A flat steel leaf spring presses an electrode down and feeds it with up to 3,000 V. This part holds the leaf's root to a plastic carriage. Measure back from the point where the leaf touches the electrode, in mm.

- Leaf: 0.8 thick, 24 wide, ending at 40. The electrode pushes its tip up with 50 N. Its stress should stay under 600 MPa.
- Carriage: flat under the leaf from 24 back. Two M3 screws at 31, 6 to either side of the middle, go down through the leaf's 3.4 holes into inserts 6 deep.
- Space: no wider than the leaf, since earthed metal is near on both sides. 5 high above the leaf.

The load comes on with every treated portion, up to 25 times a run. Dry indoor air. 300 a year.

Screw heads alone would let the leaf bend across its holes, where only 17.2 of its 24 mm are left. That would be 50 x 31 / 1.84 = 840 MPa. A plate that reaches forward to 26 moves the bend to the full width: 50 x 26 / 2.56 = 510 MPa.

So the clamp is a plain rectangle, 24 x 14, from 26 to 40. It is as wide as the leaf and no wider, which keeps the distance to earthed metal.

The leaf pries its front edge up, 5 ahead of the screws. The carriage is flat, so the leaf can't sag and pivot on its far end, and the clamp takes nearly all the bending at the screws. In 2 mm stainless 304 that is about 50 x 31 / 11.5 = 135 MPa across the holes, against a yield of about 210, so the edge stays straight.

It is laser-cut, with 3.4 holes and 1 mm corners, and tumbled, so that no burr nicks the leaf where it bends. Stainless needs no plating.

CAD program (OpenSCAD, mm):

```openscad
// Leaf clamp.

$fn = 96;

LEAF_HALF = 12;
LEAF_ROOT = [26, 40];
CLAMP_T = 2;
CORNER_R = 1;
HOLE_D = 3.4;
SIDES = [-1, 1];
eps = 0.01;

LEAF_HOLES = [for (i = SIDES) [i * 6, LEAF_ROOT[0] + 5]];

// A rectangle from u0 to u1 and v0 to v1 with corners of radius r.
module span(u0, u1, v0, v1, r) {
    translate([u0 + r, v0 + r])
        offset(r = r)
            square([u1 - u0 - 2 * r, v1 - v0 - 2 * r]);
}

module holes(places, d, start, end) {
    for (p = places)
        translate([p[0], p[1], start - eps])
            cylinder(d = d, h = end - start + 2 * eps);
}

difference() {
    linear_extrude(CLAMP_T)
        span(-LEAF_HALF, LEAF_HALF, LEAF_ROOT[0], LEAF_ROOT[1], CORNER_R);
    holes(LEAF_HOLES, HOLE_D, 0, CLAMP_T);
}
```
